Opening the washer's door must stop spray and turntable. A tongue switch on the roof sees to that, and I need the piece that holds its tongue on top of the door. Measure from the point on the door's top that lies under the tongue, in the upright plane its foot is screwed to. The tongue points to the rear, 21.5 mm up. Its foot is 36 mm wide and 14 mm high, with two M4 screws 26 mm apart. The switch's face is 12 mm behind that plane. Two M8 weld studs with 9 mm collars stand 31 mm in front of it, 19 mm to either side, and clamp through 30 mm washers. Welded doors never hang quite true, so the tongue must be adjustable by 4 mm each way: up and down, across, and in depth. It sits outside, on steel at up to 80 °C. We build 150 a year.

The tongue needs an upright face that can be set in three directions and then clamped. An angle of 3 mm S235 does this with one bend. It is laser-cut, so the slots and large holes cost no extra operation, and coated because it sits outside.

- **Across and in depth:** the foot has 17 mm holes, which leave 4 mm all round the studs' 9 mm collars. The 30 mm washers still bridge them at full offset.
- **Up and down:** two upright slots, 4.5 mm wide with 8 mm between end centres, give the M4 screws 4 mm each way.
- **Height 35 mm:** the tongue's foot, raised fully, reaches 21.5 + 4 + 7 = 32.5 mm and is still backed. Lowered fully, it ends at 10.5 mm, above the bend's 6 mm outer radius.
- **Foot 50 mm deep:** 31 to the studs, 15 for half a washer and 4 of adjustment.
- **Width 70 mm:** two washers at 38 mm centres take 68.

The model, in build123d:

```python
"""Striker."""

from build123d import *

WALL = 3
BEND_R = 3
CLEAR = {4: 4.5, 5: 5.5, 6: 6.6, 8: 9, 10: 11, 12: 13.5}  # holes for screws, ISO 273
PAD_T = 6
SWITCH_H = 31
TONGUE_HOLES = 26
STRIKER = (70, 50, 35)
STRIKER_SLOT = 8
STRIKER_HOLE = 17
STRIKER_STUDS = [(side * 19, -31) for side in (-1, 1)]
Z = Vector(0, 0, 1)
CUT = Mode.SUBTRACT
ON_BASE = (Align.CENTER, Align.CENTER, Align.MIN)


def at(point, way=Z, across=None):
    """The place at a point with z along way, and x along across."""
    return Plane(point, x_dir=across, z_dir=way).location


def drill(d, depth, places=((0, 0, 0),), way=Z):
    with Locations(*[at(Vector(place), way) for place in places]):
        Cylinder(d / 2, depth, align=ON_BASE, mode=CUT)


def prism(corners, height, plane=Plane.XY, radii=(), mode=Mode.ADD):
    """Extrudes an outline; radii pairs some of its corners with their fillets."""
    with BuildSketch(plane) as outline:
        Polygon(*corners, align=None)
        for corner, radius in radii:
            fillet(outline.vertices().sort_by_distance((*corner, 0))[0], radius)
    extrude(outline.sketch, height, dir=plane.z_dir, mode=mode)


def inset(path, by):
    """The path moved to its left."""
    ways = [(Vector(b) - Vector(a)).normalized() for a, b in zip(path, path[1:])]
    lefts = [Z.cross(way) for way in ways]
    moved = [Vector(p) + (a + b) * (by / (1 + a.dot(b))) for p, a, b in zip(path, lefts[:1] + lefts, lefts + lefts[-1:])]
    return [(p.X, p.Y) for p in moved]


def folded(path, thickness, width, plane=Plane.XY, radius=BEND_R):
    """Sheet bent along a path, with the metal to its left."""
    other, radii = inset(path, thickness), []
    for a, b, c, facing in zip(path, path[1:], path[2:], other[1:]):
        turns_left = (Vector(b) - Vector(a)).cross(Vector(c) - Vector(b)).Z > 0
        radii += [(b, radius + thickness * turns_left), (facing, radius + thickness * (not turns_left))]
    prism([*path, *other[::-1]], width, plane, radii)


width, foot, height = STRIKER
with BuildPart() as striker:
    folded([(-foot, 0), (0, 0), (0, height)], WALL, width, Plane.YZ.offset(-width / 2))
    drill(STRIKER_HOLE, WALL, STRIKER_STUDS)
    with BuildSketch(Plane.XZ):
        with Locations(*[(side * TONGUE_HOLES / 2, PAD_T + SWITCH_H / 2) for side in (-1, 1)]):
            SlotCenterToCenter(STRIKER_SLOT, CLEAR[4], rotation=90)
    extrude(amount=WALL, mode=CUT)

result = striker.part
```
